This is the swinging block of a robot's wrist, held between two fork cheeks whose inner faces are 78 mm apart. Datum in mm: wrist centre, y along the swing axis, x towards the tool.

Requirements:
- −y side: ball bearing 50 × 65 × 7 from y −24.5 outwards, with a 55 × 68 × 4 seal outside it.
- The cup of a strain-wave reducer bolts on at y −23.4 with six M3 on 19, over a diamond-coated friction shim 0.2 mm thick, and swings the block with 43 N m at peak. A 5 × 11 × 5 bearing on the same axis centres it.
- +y side: bearing 30 × 42 × 7 from y 24.5, with a 35 × 45 × 4 seal. Inside it, two 20-tooth mitre gears of module 1 meet at the wrist centre.
- Tool side, face at x 45.5: a 50 mm reducer ring, four M4 on 68, and a bearing carrier with a 24 mm spigot and four M3 on 34, seated at x 32.
- The two greases must not mix.
- Room: radius 64 about the swing axis.
- At the swing's zero, a 4 mm pin through the +y cheek enters the block at x 0, z 34.5.
- 1,500 a year, as light as possible.

The block rides at the end of the arm, so it is A356. It is cast in sand near its outline, and its seats are milled.

It is a drum of 78 mm diameter across the fork, 72 mm wide, which leaves 3 mm to each cheek. A squarish neck runs forward to the tool-side face. Around the 68 mm seal seat the wall is still 5 mm.

The two sides need different chambers, so a wall 7 to 11 mm thick stays between the reducer and the mitre gears. Under the cup's six screw holes, whose cores are 8.5 mm deep, only 2.4 mm of it is left, and about 1.6 mm at the drill's point, so they must go no deeper. That wall also prevents boring both bearing seats straight through. An 8 mm bore through it serves as a datum: it is cut with the large seat, and the small seat is set from it. A plug then closes it.

The small centring bearing sits only half deep, so that its other half centres the cup. Each chamber has at least one threaded grease hole; those at the tool side also give access to the set screws inside.

The model, in CadQuery:

```python
"""Wrist body."""

import math
import cadquery as cq

AXES = {"+x": (1, 0, 0), "-x": (-1, 0, 0), "+y": (0, 1, 0), "-y": (0, -1, 0), "+z": (0, 0, 1), "-z": (0, 0, -1)}
PITCH = {3: 0.5, 4: 0.7, 5: 0.8, 6: 1, 8: 1.25, 10: 1.5, 12: 1.75, 16: 2}  # ISO 261 coarse
LEAD_IN = 0.5  # chamfer of seats


def facing(way, at, u=0, v=0):
    """A place on the face that looks along way; u and v are the other two coordinates in x, y, z order."""
    origin = {"x": (at, u, v), "y": (u, at, v), "z": (u, v, at)}[way[1]]
    return cq.Plane(origin=origin, xDir=(0, 1, 0) if way[1] == "x" else (1, 0, 0), normal=AXES[way])


def spots(way, at, points=((0, 0),)):
    return [facing(way, at, u, v) for u, v in points]


def polar(r, angle):
    return r * math.cos(math.radians(angle)), r * math.sin(math.radians(angle))


def circle(pcd, count, first=0):
    return [polar(pcd / 2, first + 360 * k / count) for k in range(count)]


CUP_17_LENGTH, CUP_17_BOSS_PCD = 21.4, 19
CUP_14_OD, CUP_14_WIDTH, CUP_14_HUB_RISE = 50, 6, 4
CUP_SCREWS = 6
FRICTION_SHIM = 0.2  # under each cup: its six screws then hold 80 N m in size 17, and 70 in size 14
PRESS = 0.017
LIGHT_PRESS = 0.01
BEND_ZERO, ZERO_PIN = [(0, 34.5)], 4  # at the bend's zero a pin passes through the cheek into the wrist body
WRIST_HALF, BEND_SPLINE_SEAT = 36, 45  # 3 clear of each cheek as cast
BEND_BEARING = (50, 65, 7)
SLEEVE_BEARING = (30, 42, 7)
PILOT_BEARING = (5, 11, 5)
BEND_SEAL = (55, 68, 4)
SLEEVE_SEAL = (35, 45, 4)
WRIST_BEARING_AT = 24.5
WRIST_SEAL_AT = WRIST_HALF - BEND_SEAL[2]
BEND_CUP_FACE = BEND_SPLINE_SEAT - CUP_17_LENGTH - FRICTION_SHIM
PILOT_AT = BEND_CUP_FACE - PILOT_BEARING[2] / 2
WRIST_R = 39
WRIST_FACE = 45.5
WRIST_FLATS = 72
WRIST_PCD = 68
TWIST_SPLINE_SEAT = 48.5
CARRIER_SEAT = 32
CARRIER_PCD = 34
TWIST_HUB_AT = TWIST_SPLINE_SEAT - CUP_14_WIDTH - CUP_14_HUB_RISE
CARRIER_ROOM = 36
GEAR_ROOM_FLOOR = -12.5
DATUM_BORE = 8
GEAR_GREASE = [facing(way, side * WRIST_R, 0, 8) for way, side in (("-z", -1), ("+z", 1))]
BEND_GREASE = spots("-z", -WRIST_R, [(0, -16)])
# places, diameter, depth, kind
WRIST_HOLES = {"bend seal": (spots("-y", -WRIST_HALF), *BEND_SEAL[1:], "seat"),
               "bend bearing": (spots("-y", -WRIST_SEAL_AT), BEND_BEARING[1] - PRESS, WRIST_SEAL_AT - WRIST_BEARING_AT, "seat"),
               "cup room": (spots("-y", -WRIST_BEARING_AT), 61, WRIST_BEARING_AT - BEND_CUP_FACE, "bore"),
               "cup room's way": (spots("-y", -BEND_CUP_FACE, [(0, -22)]), 6, 11, "drill"),
               "pilot bearing": (spots("-y", -BEND_CUP_FACE), PILOT_BEARING[1] - LIGHT_PRESS, BEND_CUP_FACE - PILOT_AT, "seat"),
               "pilot relief": (spots("-y", -PILOT_AT), 9, 1, "spot"),
               "datum": (spots("-y", -PILOT_AT), DATUM_BORE, PILOT_AT + GEAR_ROOM_FLOOR, "bore"),
               "cup": (spots("-y", -BEND_CUP_FACE, circle(CUP_17_BOSS_PCD, CUP_SCREWS)), 3, 7.5, "tap"),
               "sleeve seal": (spots("+y", WRIST_HALF), *SLEEVE_SEAL[1:], "seat"),
               "sleeve bearing": (spots("+y", WRIST_SEAL_AT), SLEEVE_BEARING[1] - PRESS, WRIST_SEAL_AT - WRIST_BEARING_AT, "seat"),
               "sleeve relief": (spots("+y", WRIST_BEARING_AT), 38, 1, "bore"),
               "gear room": (spots("+y", WRIST_BEARING_AT - 1), 28, WRIST_BEARING_AT - 1 - GEAR_ROOM_FLOOR, "seat"),
               "zero": (spots("+y", WRIST_HALF, BEND_ZERO), ZERO_PIN, 7, "blind ream"),
               "spline seat": (spots("+x", WRIST_FACE), CUP_14_OD, WRIST_FACE - CARRIER_ROOM, "seat"),
               "carrier room": (spots("+x", CARRIER_ROOM), 43, CARRIER_ROOM - CARRIER_SEAT, "seat"),
               "carrier seat": (spots("+x", CARRIER_SEAT), 24, CARRIER_SEAT - 5, "seat"),
               "carrier": (spots("+x", CARRIER_SEAT, circle(CARRIER_PCD, 4, 45)), 3, 8, "tap"),
               "grease": ([facing(way, side * 36.5, TWIST_HUB_AT + CUP_14_HUB_RISE / 2) for way, side in (("-z", -1), ("+z", 1))], 6, 12, "tap through"),  # also the way to the wave generator's set screws
               "gear grease ways": (GEAR_GREASE, 5, 26, "drill"),
               "bend grease way": (BEND_GREASE, 5, 16, "drill"),
               "grease plugs": (GEAR_GREASE + BEND_GREASE, 6, 8, "tap"),
               "nose": (spots("+x", WRIST_FACE, circle(WRIST_PCD, 4, 45)), 4, 13, "tap")}


def sink(body, *patterns):
    """Cuts patterns of holes. A blind thread's core hole goes two pitches deeper."""
    for places, d, depth, kind in patterns:
        wall = [(d / 2, 0), (d / 2, -depth), (0, -depth)]
        if kind == "tap":
            core = round(d - PITCH[d] - 0.01, 1)
            wall[2:] = [(core / 2, -depth), (core / 2, -depth - 2 * PITCH[d]), (0, -depth - 2 * PITCH[d])]
        if kind == "seat":
            wall[:1] = [(d / 2 + LEAD_IN, 0), (d / 2, -LEAD_IN)]
        tool = cq.Workplane("XZ").polyline([(0, 0), *wall]).close().revolve(360, (0, 0), (0, 1)).val()
        for place in places:
            body = body.cut(cq.Workplane(obj=tool.moved(cq.Location(place))))
    return body


def wrist_body_casting():
    nose = cq.Sketch().rect(WRIST_FLATS + 3, WRIST_FLATS + 3).vertices().fillet(26)
    return (
        cq.Workplane("XZ").circle(WRIST_R).extrude(WRIST_HALF, both=True)
        .union(cq.Workplane("YZ").placeSketch(nose).extrude(WRIST_FACE, taper=1.6))
        .intersect(cq.Workplane("XZ").circle(2 * WRIST_R).extrude(WRIST_HALF, both=True))
    )


result = sink(wrist_body_casting(), *WRIST_HOLES.values())
```
